Inside a dispenser's arm a guide block runs along y. This part brings its motion out to a needle plate beside the arm. Datum: the block's mounting face is x 0, with x positive into the rail; z is from the rail's centreline, and y from the block's middle.

The block has M3 threads 20 square, 3.5 deep. The arm's cover has its side wall 9 mm outside the block's face (x −9) and ends at z −15; nothing may cut through it. The needle plate stands at x −20 and takes two M4 screws at y ±9, z −20.

A 6 mm belt runs with its back in the plane x 0, from z 19.75 to 25.75, and must be gripped against this part. The loose jaw has M3 threads at y 2.5 and 13.5, z 17.5. The cover's roof is at z 30.

Needles and plate weigh 10 N; the belt pulls 60 N at most. 200 a year.

The cover's side must stay whole, so the way out is underneath. The saddle is an L: a leg on the block's face and a bridge that passes 1 mm below the cover's edge to the needle plate.

The leg is 6 mm thick in the 9 mm space. Its M3 screws are sunk 3 mm, which brings their heads flush, and leaves 3 mm clear to the wall. The bridge is 8 mm high and 36 mm long, and its 20 mm of reach lets the needle plate's M4 threads be 13 mm deep.

A narrower ear, 20 mm long, rises from the leg to z 27. The belt's back lies flat on it, and the jaw's two screws pass through below the belt.

I mill it in one piece from 6061, bridge up and then turned over. A joint between leg and bridge would add play just where the needles hang. The inside corner beside the ear has a 3.5 mm radius for the cutter.

The model, in CadQuery:

```python
"""Saddle. Screwed to the rail's block; its bridge passes under the cover to the needle plate, here called slider.

x and z are the arm's: the block's face is at x = -7 and the rail's centreline at z = -8. y is from the block's middle.
"""

import cadquery as cq

PITCH = {3: 0.5, 4: 0.7, 5: 0.8, 6: 1}
CLEAR = {3: 3.4, 4: 4.5, 5: 5.5, 6: 6.6}
COUNTERBORE = {3: 6, 4: 8, 5: 10}


def grid(xs, ys):
    return [(x, y) for x in xs for y in ys]


def row(count, pitch, middle=0):
    return [middle + (i - (count - 1) / 2) * pitch for i in range(count)]


def square(pitch, x=0, y=0):
    return grid(row(2, pitch, x), row(2, pitch, y))


RAIL12 = (12, 8, 25, 3.5, 6, 4.5, 13, 3, 27, 45.4, 20, 3, 3.5)
SPINE_X = (6, 16)
Y_RAIL_Z = -8
BLOCK_FACE = SPINE_X[0] - RAIL12[6]
SADDLE_Y, SADDLE_L, SADDLE_T, SADDLE_TOP, BRIDGE_Z, SADDLE_SCREWS = -77, 36, 6, 7, (-32, -24), 18
Y_JAW_Y = -69
Y_JAW_L = 20
Y_JAW_Z = (6, 19)
Y_JAW_HOLES = 11
Y_JAW_HOLE_Z = 9.5
SLIDER_X = (-32, -27)


def span(size, middle=0):
    return middle - size / 2, middle + size / 2


def block(xs, ys, zs):
    return (
        cq.Workplane("XY", origin=(xs[0], ys[0], zs[0]))
        .box(xs[1] - xs[0], ys[1] - ys[0], zs[1] - zs[0], centered=False)
    )


# Hole places are (z, y), as on the ZY plane, which faces -x.
SADDLE_HOLES = square(RAIL12[10], Y_RAIL_Z, 0)
Y_JAW_SCREWS = grid([Y_JAW_HOLE_Z], row(2, Y_JAW_HOLES, Y_JAW_Y - SADDLE_Y))
BRIDGE_SCREWS = grid([sum(BRIDGE_Z) / 2], row(2, SADDLE_SCREWS))

leg = (BLOCK_FACE - SADDLE_T, BLOCK_FACE)
jaw_y = span(Y_JAW_L, Y_JAW_Y - SADDLE_Y)

saddle = (
    block(leg, span(SADDLE_L), (BRIDGE_Z[0], SADDLE_TOP))
    .union(block(leg, jaw_y, (0, Y_JAW_Z[1])))
    # the inner corner beside the jaw's seat
    .edges(cq.selectors.NearestToPointSelector((sum(leg) / 2, jaw_y[0], SADDLE_TOP)))
    .fillet(3.5)
    .union(block((SLIDER_X[1], BLOCK_FACE), span(SADDLE_L), BRIDGE_Z))
)

saddle = (
    saddle.copyWorkplane(cq.Workplane("ZY", origin=(leg[0], 0, 0)))
    .pushPoints(SADDLE_HOLES + Y_JAW_SCREWS)
    .cboreHole(CLEAR[3], COUNTERBORE[3], 3)
)

# Threaded holes; a blind one is drilled two pitches deeper than its thread.
for d, depth in ((4, 13), (4 - PITCH[4], 13 + 2 * PITCH[4])):
    saddle = (
        saddle.copyWorkplane(cq.Workplane("ZY", origin=(SLIDER_X[1], 0, 0)))
        .pushPoints(BRIDGE_SCREWS)
        .hole(d, depth)
    )

result = saddle
```
